When any one of three poles sees a fault, this bar must turn and let go the common latch, without joining the poles electrically. From its axis (mm), it turns in 5.2 wide notches in 3.4 thick walls 18.4 either side of the middle, and carries a hardened plate, 1.5 thick with a 12 wide foot, whose edge 8 above the axis props the latch with 25 N, or 72 N in a short circuit, and whose ends come to rest against the mechanism's frame, 12.75 to 14.25 either side of the middle and 0.1 to the line side; a 4 mm spring, 5.3 to the line side, pushes up on the latch from it. In each pole, at 34.9 pitch, a screw 12 below the axis and 8.4 to the load side pushes with up to 5 N, an armature's 8 wide tongue strikes 8.5 below, and flexible leads pass on the line side; 50,000 are made yearly.

Three live poles push on one bar, so the bar itself is the insulation: BMC, compression moulded round the steel plate, which then needs no fastener.

- **Shaft:** 6.4 mm in diameter and 79.8 mm long, with 5 mm journals at the two walls.
- **Legs:** one per pole, 7 mm wide and 14 mm long, so that both the screw at 12 mm and the tongue at 8.5 mm can strike them. Their load side stands 8 mm from the axis, 0.4 mm from the waiting screw. From 9 mm below the axis upward it slopes back to clear the armature. The line side is cut away at a slant for the leads.
- **Middle block:** 16 mm wide, it grips the plate's foot and has a 4.4 mm pocket for the spring. The spring pushes down on the bar 5.3 mm beside the axis, so it returns bar and latch together.

The mould parts at the axis, and its core also forms the legs' slopes and the pocket.

CAD program (FreeCAD, mm):

```python
"""Trip bar."""

import math

import FreeCAD as App
import Part
from FreeCAD import Vector

WIDTH = 104.8
PITCH = 34.9
POLES = (-PITCH, 0, PITCH)
DRAFT = 0.6
MIDDLE_W = 33.7
POLE_WALL = 3.1
SHEET = 1.5
TRIP_PIVOT = (54.5, 35.5)
FRAME_HALF = 12.75
LATCH_Y = 43.5
TRIP_JOURNAL_D, TRIP_LEG_X, TRIP_LEG_W, TRIP_LEG_L, LATCH_SPRING_X, LATCH_SPRING_Y = 5, -8, 7, 14, 59.8, 33
BEARING_Y = (MIDDLE_W + POLE_WALL) / 2


def outline(points):
    """Make a face from the corners of a polygon."""
    return Part.Face(Part.makePolygon(points + points[:1]))


def across(corners):
    """Extrude a polygon of (x, z) corners over the whole width."""
    face = outline([Vector(x, -WIDTH / 2, z) for x, z in corners])
    return face.extrude(Vector(0, WIDTH, 0))


def drafted(xs, y, width, z0, z1):
    """Extrude a rectangle from height z0 to z1, narrowing by the draft."""
    x0, x1 = xs
    half, height = width / 2, abs(z1 - z0)
    inset = height * math.tan(math.radians(DRAFT))
    block = Part.makeWedge(x0, 0, -half, -half + inset, x0 + inset,
                           x1, height, half, half - inset, x1 - inset)
    # the wedge narrows along y: turn it up or down
    block.rotate(Vector(0, 0, 0), Vector(1, 0, 0), 90 if z1 > z0 else -90)
    block.translate(Vector(0, y, z0))
    return block


def journalled(r, journal_d, half):
    """Revolve a bar along y with a journal at each pole wall."""
    a, b, j = BEARING_Y - 2.2, BEARING_Y + 2.2, journal_d / 2
    side = [(a - 0.5, r), (a, j), (b, j), (b + 0.5, r), (half - 0.5, r), (half, 0)]
    section = outline([Vector(-d, y, 0) for y, d in [(-y, d) for y, d in side[::-1]] + side])
    return section.revolve(Vector(0, 0, 0), Vector(0, 1, 0), 360)


def make_latch_plate():
    top, half = LATCH_Y - TRIP_PIVOT[1], FRAME_HALF + SHEET
    corners = [(-6, -2.5), (6, -2.5), (6, 4.5), (half, 4.5), (half, top), (-half, top), (-half, 4.5), (-6, 4.5)]
    plate = outline([Vector(0.1, y, z) for y, z in corners]).extrude(Vector(-SHEET, 0, 0))
    plate = plate.makeFillet(0.8, [e for e in plate.Edges if e.BoundBox.XLength > SHEET / 2])
    return plate.cut(Part.makeCylinder(2.5 / 2, SHEET, Vector(0.1, 0, 1.3), Vector(-1, 0, 0)))


def trip_legs():
    legs = [drafted((TRIP_LEG_X - 0.1, 2), y, TRIP_LEG_W, 0, -TRIP_LEG_L) for y in POLES]
    # room for the braids
    braids = across([(2, -1), (TRIP_LEG_X + 3.5, -TRIP_LEG_L), (3, -TRIP_LEG_L), (3, -1)])
    return legs[0].multiFuse(legs[1:]).cut(braids)


def spring_pocket():
    z0 = LATCH_SPRING_Y - TRIP_PIVOT[1]
    return Part.makeCylinder(4.4 / 2, 4 - z0, Vector(LATCH_SPRING_X - TRIP_PIVOT[0], 0, z0))


x = LATCH_SPRING_X - TRIP_PIVOT[0]
# the legs slope away from the armatures
slope = across([(TRIP_LEG_X, -9), (TRIP_LEG_X + 1.6, -3), (-2.5, 0), (TRIP_LEG_X - 2, 0), (TRIP_LEG_X - 2, -9)])
legs = trip_legs().cut(slope)
shaft = journalled(3.2, TRIP_JOURNAL_D, PITCH + 5)
# holder of latch plate and spring
holder = [drafted((-3.4, end), 0, 16, 0, z) for end, z in ((2.2, 3.8), (x + 3.7, 2), (x + 3.7, -4.2))]
bar = shaft.multiFuse(legs.Solids + holder).removeSplitter()
bar = bar.cut(spring_pocket()).cut(make_latch_plate())

result = bar
Part.show(result)
```
